A user's bare forearm, 4 kg and often limp, lies in a steel trough while a trainer moves it round. This piece goes between skin and steel; 300 a year for the right arm. From the pivot axis, the trough's inner face drops straight from 37 above to 15 below, turns through a quarter bend of radius 48, runs flat for 28, rises through 68 degrees at the same radius and ends in a straight 31. It reaches from 92 behind the pivot to 46 ahead, with corners rounded to 22. A 38 mm strap passes through a slot 40 by 4, centred 3 behind the pivot and 12 degrees up the outer bend. Three nuts lie flush in the straight wall. It meets sweat and daily wiping.

The load is gentle: 39 N on the flat floor of 28 by 138 is about 10 kPa, so 3 mm of foam is enough to take the hardness off the steel without narrowing the trough much. It must be closed-cell, such as cross-linked polyethylene: that gives only a few per cent under 10 kPa, takes up no sweat, wipes clean and can be shaped warm. Soft open-cell foam would crush and soak.

The curve is a single one, so the liner can be cut flat. Its developed length is about 249, by 148 wide. A steel-rule die cuts outline, rounded corners and strap slot in one stroke, and the blank is then shaped warm over a form, so that it does not pull away from the bends once glued.

The liner covers the whole inner face and stands 5 past the trough's edges all round, with corners of 27 to keep that margin. Cut flush, it would leave their 2 mm steel rim bare where a limp forearm, longer than the trough, sags over it. The arm folds the 5 of foam over the 2 of steel, with 3 to spare. Its slot matches the trough's, 40 by 4, so the strap passes straight through. I leave no openings over the three nuts: they are flush, and the foam hides them from the arm.

The part in OpenSCAD (millimetres):

```openscad
// Trough liner right.

$fn = 180;
eps = 1;

ARM_CRANK_X = 84;
PIVOT_GAP = 12.5;  // from the crank to the pivot's hub
PIVOT_L = 23.5;  // the hub's length
FOAM_T = 3;
LINER_OVER = 5;  // the foam stands that far past the trough's edges, and folds over their steel rim
SLOT_W = 4;
STRAP_W = 38;
CRADLE_X = ARM_CRANK_X + PIVOT_GAP + PIVOT_L;  // x, from the trainer's middle, of the plate that carries the trough
CRADLE_T = 6;
TROUGH_T = 2;
TROUGH_R = 48;
TROUGH_BEND_Z = -15;
TROUGH_FLOOR = 28;
TROUGH_ANGLE = 68;
TROUGH_LIP = 31;
TROUGH_TOP = 37;
TROUGH_FROM = -92;
TROUGH_TO = 46;
TROUGH_CORNER = 22;
ARM_SLOT_AT = 12;  // the slot lies that many degrees up the outer bend
ARM_STRAP_Y = -22;

FLOOR_X = CRADLE_X + CRADLE_T + TROUGH_T + TROUGH_R;
LINER_W = TROUGH_TO - TROUGH_FROM + 2 * LINER_OVER;
INNER_BEND = [FLOOR_X, TROUGH_BEND_Z];
OUTER_BEND = [FLOOR_X + TROUGH_FLOOR, TROUGH_BEND_Z];

function polar(r, angle, about = [0, 0]) = about + r * [cos(angle), sin(angle)];

function arc(r, from, to, about) =
    let (n = ceil((to - from) * $fn / 360))
    [for (i = [0 : n]) polar(r, from + (to - from) * i / n, about)];

// One skin of the liner, in x and z, from the top of the wall to the end of the lip.
function skin(r) = concat(
    [[FLOOR_X - r, TROUGH_TOP + LINER_OVER]],
    arc(r, 180, 270, INNER_BEND),
    arc(r, 270, 270 + TROUGH_ANGLE, OUTER_BEND),
    [polar(TROUGH_LIP + LINER_OVER, TROUGH_ANGLE, polar(r, 270 + TROUGH_ANGLE, OUTER_BEND))]
);

under = skin(TROUGH_R);
over = skin(TROUGH_R - FOAM_T);

module section() {
    polygon(concat(under, [for (i = [len(over) - 1 : -1 : 0]) over[i]]));
}

// Cuts both corners round at an end of the strip that points up at the angle.
module corner_cuts(at, angle) {
    r = TROUGH_CORNER + LINER_OVER;
    translate([at[0], (TROUGH_FROM + TROUGH_TO) / 2, at[1]])
        rotate([0, -angle, 0])
            for (side = [0, 1])
                mirror([0, side, 0])
                    translate([-r, LINER_W / 2 - r, 0])
                        linear_extrude(3 * FOAM_T, center = true)
                            difference() {
                                square(r + eps);
                                circle(r);
                            }
}

difference() {
    translate([0, TROUGH_TO + LINER_OVER, 0])
        rotate([90, 0, 0])
            linear_extrude(LINER_W)
                section();

    corner_cuts(under[0], 90);
    corner_cuts(under[len(under) - 1], TROUGH_ANGLE);

    // strap slot
    translate([OUTER_BEND[0], ARM_STRAP_Y + STRAP_W / 2, TROUGH_BEND_Z])
        rotate([0, -ARM_SLOT_AT, 0])
            translate([0, 0, -TROUGH_R])
                cube([SLOT_W, STRAP_W + 2, 20], center = true);
}
```
